- Closes one side of a 433 V distribution board, so that nobody can touch live bars, and lets cooling air in near the floor.
- Datum: middle of the board's side, at its foot.
- Frame: 38.1 mm square tube, 700 wide and 2000 high outside.
- Threaded M6 holes in the frame: 180 to each side of the middle, at heights of 19 and 1981.
- Screws: these have an 8 mm shoulder, 18 long, that seats on the frame. Their heads then hold the cover without pressing on it.
- The covers on the front of the frame must not be touched.
- Air inlet: at least 0.008 m², in the lowest 200 mm. No opening may admit a 12.5 mm finger.
- Removed by one person for inspection.
- 240 a year.

With an 18 mm shoulder under each screw head, the cover should be exactly that deep: its flanges then meet the frame just as the heads meet its face. So it is a pan with four 18 mm flanges, 696 x 1996, which leaves 2 mm at every edge.

The flanges also stiffen a large flat sheet, so 1.52 mm DC01 is enough and one person can lift it, at about 18 kg. Four 9 mm holes pass the 8 mm shoulders with room for tolerance.

Air enters by twelve slots of 100 x 8, in four rows between 66 and 134 mm above the foot. Together they open 0.0096 m², and 8 mm is too narrow for a finger.

Laser cutting makes the outline, holes and slots in one go. Four folds, a welded stud and a powder coat finish it, and the same cover fits both sides of the board.

Paint lies between the cover and the frame, and the screws do not press on it. They would not surely earth it, and a loose live wire could make it live. So an M8 earth stud, 16 long, is welded inside, 160 above the foot and midway across, where it suits either side of the board. It ends 0.5 mm short of the flanges' edges. A cap keeps the stud, and a 20 mm circle of sheet round it, free of paint.

The board's designer is asked for a 6 mm² earth lead to each cover, 600 long, from the M6 screw at the near end of the copper earth bar. The cover can then be taken off and set down before its lead is undone.

The part in OpenSCAD (millimetres):

```openscad
// Board side cover. The origin is the middle of its outer face, 1000 above the board's foot and 18 out from the frame; z is up, and y points into the board.
// windows: width, height, and the middle of each, across from the cover's middle and up from the board's foot.

$fn = 96;

LIGHT_T = 1.52;
PANEL_BEND_R = 3;
LARGE_TUBE = 38.1;
CLEAR = 9;  // clearance hole for the 8 mm shoulder of the M6 cover screws
BOARD_D = 700;
COVER_D = 18;
COVER_GAP = 4;
BOARD_H = 2000;
BOARD_SCREW_PITCH = 360;
EARTH_STUD = [8, 16];  // M8: diameter, length
EARTH_STUD_Z = 160;  // from the board's foot, above the air slots
eps = 0.01;

width = BOARD_D;
windows = [];

// The two ends of a size that lies about a middle.
function about(size, middle = 0) = [middle - size / 2, middle + size / 2];

function row(count, pitch, middle = 0) =
    [for (k = [0 : count - 1]) middle + (k - (count - 1) / 2) * pitch];

function arc(centre, r, from, to) =
    let (steps = $fn / 4)
    [for (k = [0 : steps])
        let (a = from + (to - from) * k / steps)
        centre + r * [cos(a), sin(a)]];

// Folded U with its back on the first axis.
module trough(width, depth, t, inner) {
    outer = inner + t;
    left = [-width / 2 + outer, outer];
    right = [width / 2 - outer, outer];
    polygon(concat(
        [[-width / 2, depth]],
        arc(left, outer, 180, 270),
        arc(right, outer, 270, 360),
        [[width / 2, depth], [width / 2 - t, depth]],
        arc(right, inner, 360, 270),
        arc(left, inner, 270, 180),
        [[-width / 2 + t, depth]]
    ));
}

// Sheet with its face on y = 0 and four flanges toward +y, relieved at the corners.
module pan(width, height, depth, t, inner = PANEL_BEND_R) {
    linear_extrude(height - 2 * (inner + t), center = true)
        trough(width, depth, t, inner);
    rotate([0, 90, 0])
        linear_extrude(width - 2 * (inner + t), center = true)
            trough(height, depth, t, inner);
}

// Cuts an XZ section through the face of the sheet.
module pocket(t) {
    translate([0, t + eps, 0])
        rotate([90, 0, 0])
            linear_extrude(t + 2 * eps)
                children();
}

difference() {
    union() {
        pan(width - COVER_GAP, BOARD_H - COVER_GAP, COVER_D, LIGHT_T);

        // Earth stud, welded to the inside of the face and kept free of paint.
        translate([0, LIGHT_T - eps, EARTH_STUD_Z - BOARD_H / 2])
            rotate([-90, 0, 0])
                cylinder(d = EARTH_STUD[0], h = EARTH_STUD[1] + eps);
    }

    pocket(LIGHT_T) {
        for (x = about(BOARD_SCREW_PITCH), z = about(BOARD_H - LARGE_TUBE))
            translate([x, z])
                circle(d = CLEAR);

        for (x = row(3, 120), z = row(4, 20, 100 - BOARD_H / 2))
            translate([x, z])
                square([100, 8], center = true);

        for (window = windows)
            translate([window[2], window[3] - BOARD_H / 2])
                square([window[0], window[1]], center = true);
    }
}
```
